- Anchors the M10 stud that pushes a track roller's axle outward to tension a mower's rubber belt.
- Datum: the outside of the track beam's cheek, 4 mm thick, at axle height.
- The stud runs along the beam, 20 mm off the cheek, with a nut and a 20 mm washer on each side of the lug.
- A frame shelf lies 18 mm above the stud's line.
- On the inboard side of the beam the frame wall's plane is 47 mm away.
- Load: belt pull of 1,030 N plus 500 N of pretension in both strands, shared by two lugs, gives 1,530 N along the stud.
- Permanent mud; 3,200 needed a year.

The stud presses square on the lug's face and bends it at the cheek: 1,530 × 20 = 30.6 N m. A plate 30 mm high and 6 mm thick has a modulus of 180 mm³ there, so it sees 170 MPa. S235 bears that; a 5 mm plate would reach 245 MPa and yield.

The height cannot grow much. With the stud in the middle, 15 mm upward leaves 3 mm under the shelf.

The plate stands 34 mm out. That carries the whole washer, whose inner edge stays 10 mm from the cheek and leaves room for the weld. The outer corners are rounded to 12 mm.

An 11 mm hole lets the stud find its line. The lug is laser-cut with a 20 mm tab that goes through a slot in the cheek, so all eight sit square without a jig.

CAD program (FreeCAD, mm):

```python
"""Tension lug."""

import FreeCAD as App
import Part
from FreeCAD import Vector

PLATE = 4
THICK = 6
TAB_L = 20
CLEAR = {3: 3.4, 4: 4.5, 5: 5.5, 6: 6.6, 8: 9, 10: 11, 12: 13}  # clearance holes by thread
TENSIONER_H = 30
TENSIONER_OUT = 32
STUD_OUT = 20

lug = Part.makeBox(TENSIONER_OUT + 2, TENSIONER_H, THICK, Vector(0, -TENSIONER_H / 2, -THICK / 2))
# the two upright edges at the outer end
corners = [e for e in lug.Edges if e.CenterOfMass.x > TENSIONER_OUT and abs(e.CenterOfMass.z) < 0.01]
lug = lug.makeFillet(12, corners)

tab = Part.makeBox(2 * PLATE, TAB_L, THICK, Vector(-PLATE, -TAB_L / 2, -THICK / 2))
lug = lug.fuse(tab).removeSplitter()

hole = Part.makeCylinder(CLEAR[10] / 2, THICK + 2, Vector(STUD_OUT, 0, -THICK / 2 - 1))
lug = lug.cut(hole)

result = lug
Part.show(result)
```
